A small circuit board drives the two servos that lift the drone's legs. It sits on the outside of a flat 2 mm plate, in dust and close to moving parts, and needs a housing. 4,000 a year.

Datum is the board's centre, with z = 0 at the plate's face. The board is 40 x 22 mm; its underside is at z = 3 and its top at z = 4.6, with parts up to 7 mm tall. Board and plate share two 2.4 mm holes at (-7.5, 7) and (16, 7), with spacers between them. With the housing on, users need to reach two three-pin servo plugs at (-17, -5) and (-12, -5), each about 8 x 3 mm and long in y; a supply plug of 9.5 x 6.5 mm at (13.5, -7); a push button at (-16, 7.5); and a lamp at (-16, 3.5). All of them face away from the plate. The servos run for about four seconds at a time.

Everything is used from the front, so the housing is a plain box that is open toward the plate. It is moulded in ABS with 1.5 mm walls and 1° of draft, and needs no side slides.

At 45 x 27 mm outside it leaves 1 mm round the board. Its height of 14 mm gives 7.9 mm over the board for the tallest parts.

Two posts run from the roof down to the board. An M2 screw through each clamps housing, board, spacers and plate in one stack, so neither part needs fixings of its own.

The roof has two slots of 3.4 x 8.6 mm for the servo plugs, a 10 x 7 mm window for the supply, a 3.5 mm hole for the button and a 2 mm hole for the lamp. The 1.6 mm of wall between the servo slots keeps the plugs apart. The button ends at least 2.4 mm below the roof's outer face, too deep for a finger, so it is pressed with a pin.

The box has no vents, to keep most of the dust out. That suits strokes of a few seconds, but not servos left stalled. Fine dust still gets in through the holes for the button and the lamp and round the plugs, so the board needs a coat of lacquer, with its contacts and button masked.

CAD program (CadQuery, mm):

```python
"""Retract case. Covers the retract board; its open side lies on the front plate, at z = 0."""

import cadquery as cq

DRAFT = 1
M2_CLEAR = 2.4
CASE_L = 45
CASE_W = 27
CASE_H = 14
CASE_WALL = 1.5
RETRACT_T = 1.6
RETRACT_Z = 3
RETRACT_SCREWS = [(-7.5, 7), (16, 7)]
RETRACT_BUTTON, RETRACT_LAMP = (-16, 7.5), (-16, 3.5)
SERVO_PORTS = [(-17, -5), (-12, -5)]
RETRACT_INLET = (13.5, -7)

w, post_z = CASE_WALL, RETRACT_Z + RETRACT_T

outline = cq.Sketch().rect(CASE_L, CASE_W).vertices().fillet(3)
cavity = cq.Sketch().rect(CASE_L - 2 * w, CASE_W - 2 * w).vertices().fillet(1.5)
case = (
    cq.Workplane("XY")
    .placeSketch(outline)
    .extrude(CASE_H, taper=DRAFT)
    .faces(">Z")
    .edges()
    .fillet(1.5)
    .cut(cq.Workplane("XY").placeSketch(cavity).extrude(CASE_H - w, taper=DRAFT))
)

for x, y in RETRACT_SCREWS:
    base = cq.Vector(x, y, post_z)
    post = cq.Solid.makeCone(2.2, 2.35, CASE_H - w - post_z, base)
    bore = cq.Solid.makeCone(M2_CLEAR / 2, M2_CLEAR / 2 - 0.08, CASE_H - post_z, base)
    case = case.union(cq.Workplane(obj=post)).cut(cq.Workplane(obj=bore))

top = cq.Workplane("XY", origin=(0, 0, CASE_H))
ports = cq.Sketch().push(SERVO_PORTS).rect(3.4, 8.6).reset().vertices().fillet(0.5)
inlet = cq.Sketch().push([RETRACT_INLET]).rect(10, 7).reset().vertices().fillet(1)
case = (
    case.cut(top.placeSketch(ports).extrude(-w))
    .cut(top.placeSketch(inlet).extrude(-w))
    .copyWorkplane(top)
    .pushPoints([RETRACT_BUTTON])
    .hole(2 * 1.75)
    .copyWorkplane(top)
    .pushPoints([RETRACT_LAMP])
    .hole(2 * 1)
)

result = case
```
